Three contacts sit in pockets of a connector's rigid insert. Before a soft body is moulded on at about 20 MPa, the pockets must be shut and the crimps kept apart.

- Datum: the connector's front face, depths rearward, x and z from its axis, earth below.
- The insert's seat is 23.5 x 15.8 mm, from 23.3 to 33.5 mm deep. Windows in its top and bottom, 20 mm wide, run from 27 to 31 mm. The pockets are 6.4 mm high and, above and below the contacts, 6.2 mm wide, centred at x ±6.5, z 4 and x 0, z -4.
- The contacts' necks pass through from 23.2 to 26.5 mm: channels 4.4 mm high, 2 mm deep, of 0.8 mm strip. Their webs' outer faces are at x ±11.5, z 4 and x 5, z -4; they open toward x 0, 0 and -5.
- Crimps lie 27.7 to 31.7 mm deep. Contacts arrive already crimped to the cable, whose 7.8 mm jacket ends at 46 mm.
- It must hold the contacts when blades push, and fit without tools.
- 200,000 a year.

Pressure sets the thickness. A plain strip over a 6.4 mm pocket sees 0.75 x 20 x (6.4/3)² = 68 MPa at 3 mm, and 154 at 2 mm. I make the cover 3 mm thick, of PA6 with 30% glass, and let it rest on the pocket walls. It also just fits the straight part of the necks.

Crimped contacts can't be threaded through holes, so the cover has open notches: live and neutral come in from the sides, earth from below. A rounded nose beside each notch fills the neck's hollow against the melt. The cover then backs the contacts when blades push.

A notch with a straight inner edge doesn't quite shut the pockets. Above the live and neutral necks and below the earth neck, it bares the pocket's edge by 0.15 mm over a length of 1 mm, and melt at 20 MPa gets in beside the contact. So I step the edge out there from 2.95 to 3.3 mm off the pocket's axis, from 0.05 mm past the neck to the cover's rim: this lip laps the pocket's wall by 0.2 mm. On each neck's other side the notch ends 0.05 mm past the neck, as 0.2 would bare a corner of 0.15 x 0.2 mm too. The contacts still pass: live and neutral come in beside this lip, and earth has to rise outside its nose anyway, 4.15 mm off the axis.

Behind it, a cross of fins, 2 and 3.2 mm thick, and two short side fins part the crimps. Their roots and crossings are rounded to 1 mm. The wider fin and the side fins run on as two prongs, 11 mm apart, which lie beside the jacket's end without closing round it. Two barbs, 0.4 mm high, ramp under the insert's bars and snap into its windows with 0.1 mm of play.

CAD program (CadQuery, mm):

```python
"""Connector cap."""

import cadquery as cq

FINE_DRAFT = 0.5
PLAY = 0.1
NOSE_W = 28
NOSE_H = 20
SLOT_PITCH = 13
SLOT_OFFSET = 8
SEAT = (23.5, 15.8)
SEAT_R = 1.5
WINDOW_L = 4
WINDOW_Y = 29
FIN_BARB = 0.4
COVER_T, ENTRY = 3, (3.6, 2.25)  # the notch by which a contact's neck comes in: its width, and its reach past the contact's axis
ENTRY_LIP = 3.3  # from the pocket's axis to the notch's edge past the neck; the pocket reaches 3.1
FIN_T, FIN_R, FIN_END, SIDE_FIN_PITCH, FIN_GAP = 2, 1, 39, 15.6, 1
FORK_T = 3.2
FORK_END = 48
FORK_TIP = (17.6, 13)
FORK_GAP = 11
CONTACT_T = 0.8
CONTACT_R = 1
WEB_X = -5
BOX_GAP = 2.8
BOX_Y = 17.8
BOX_L = 5.4
NECK_WING = 0.2
CELLS_L = BOX_Y + BOX_L + PLAY
COVER_Y = CELLS_L + COVER_T
BARB_Y = WINDOW_Y + WINDOW_L / 2 - PLAY
COVER = (SEAT[0] - 2 * PLAY, SEAT[1] - 2 * PLAY)
SLOTS = [(-SLOT_PITCH / 2, SLOT_OFFSET / 2), (SLOT_PITCH / 2, SLOT_OFFSET / 2), (0, -SLOT_OFFSET / 2)]  # live, neutral, earth


def across(y):
    """The plane square to the cable's axis at y; it looks toward the connector's face."""
    return cq.Workplane("XZ", origin=(0, y, 0))


def make_connector_cap():
    """A cover that shuts the pockets round the contacts' necks. Its fins part the crimps, which the body pots."""
    neck_x = -WEB_X - CONTACT_T - CONTACT_R - NECK_WING - PLAY / 2
    length = FORK_END - CELLS_L
    entry = (  # for the earth contact, from below
        across(CELLS_L)
        .center(neck_x + ENTRY[0] / 2, ENTRY[1] - SLOT_OFFSET / 2)
        .rect(ENTRY[0], SLOT_OFFSET)
        .extrude(-length)
        .edges("|Y")
        .edges(">X and >Z")
        .fillet(FIN_R)
        .cut(  # past the neck, a lip of the cover laps the pocket's wall
            across(CELLS_L)
            .center(0, -ENTRY[1] - SLOT_OFFSET / 2)
            .rect(2 * ENTRY_LIP, SLOT_OFFSET)
            .extrude(-length)
        )
    )

    fins = (
        cq.Sketch()
        .rect(NOSE_W, FORK_T)
        .rect(FIN_T, NOSE_H)
        .push([(-SIDE_FIN_PITCH / 2, -NOSE_H / 4), (SIDE_FIN_PITCH / 2, -NOSE_H / 4)])
        .rect(FIN_T, NOSE_H / 2)
        .reset()
        .clean()
        .vertices(cq.selectors.BoxSelector((-COVER[0] / 2, -FORK_T, -1), (COVER[0] / 2, FORK_T, 1)))
        .fillet(FIN_R)
        .reset()
    )
    envelope = (
        across(COVER_Y)
        .rect(*[side - 2 * FIN_GAP for side in COVER])
        .workplane(offset=COVER_Y - FORK_END)
        .rect(*FORK_TIP)
        .loft(ruled=True)
    )
    cap = (
        across(COVER_Y)
        .placeSketch(fins)
        .extrude(COVER_Y - FORK_END, taper=FINE_DRAFT)
        .cut(cq.Workplane(origin=(0, FORK_END, 0)).box(FORK_GAP, 2 * (FORK_END - FIN_END), NOSE_H))
        .intersect(envelope)
        .union(across(COVER_Y).rect(NOSE_W, NOSE_H).extrude(COVER_T))
    )
    cap = cap.edges(
        cq.selectors.BoxSelector(
            (-COVER[0] / 2, COVER_Y - 0.1, -COVER[1] / 2),
            (COVER[0] / 2, COVER_Y + 0.1, COVER[1] / 2),
            boundingbox=True,
        )
    ).fillet(FIN_R)

    live, neutral, earth = [(x, 0, z) for x, z in SLOTS]
    side = entry.mirror("XY").translate(neutral)
    noses = (  # a nose fills each neck
        across(CELLS_L)
        .pushPoints(SLOTS)
        .rect(-2 * (WEB_X + CONTACT_T) - PLAY, BOX_GAP - PLAY)
        .extrude(-length)
        .edges("|Y")
        .fillet(CONTACT_R)
    )
    outline = (
        across(CELLS_L)
        .rect(*COVER)
        .extrude(-length)
        .edges("|Y")
        .fillet(SEAT_R)
        .cut(entry.translate(earth))
        .cut(side)
        .cut(side.mirror("YZ"))
        .union(noses)
    )
    cap = cap.intersect(outline)

    z = COVER[1] / 2
    barb = (
        cq.Workplane("YZ")
        .polyline([(BARB_Y, z / 2), (BARB_Y, z + FIN_BARB), (BARB_Y - 0.3, z + FIN_BARB), (COVER_Y, z), (COVER_Y, z / 2)])
        .close()
        .extrude(FIN_T / 2 - PLAY, both=True)
    )
    return cap.union(barb).union(barb.mirror("XY"))


result = make_connector_cap()
```
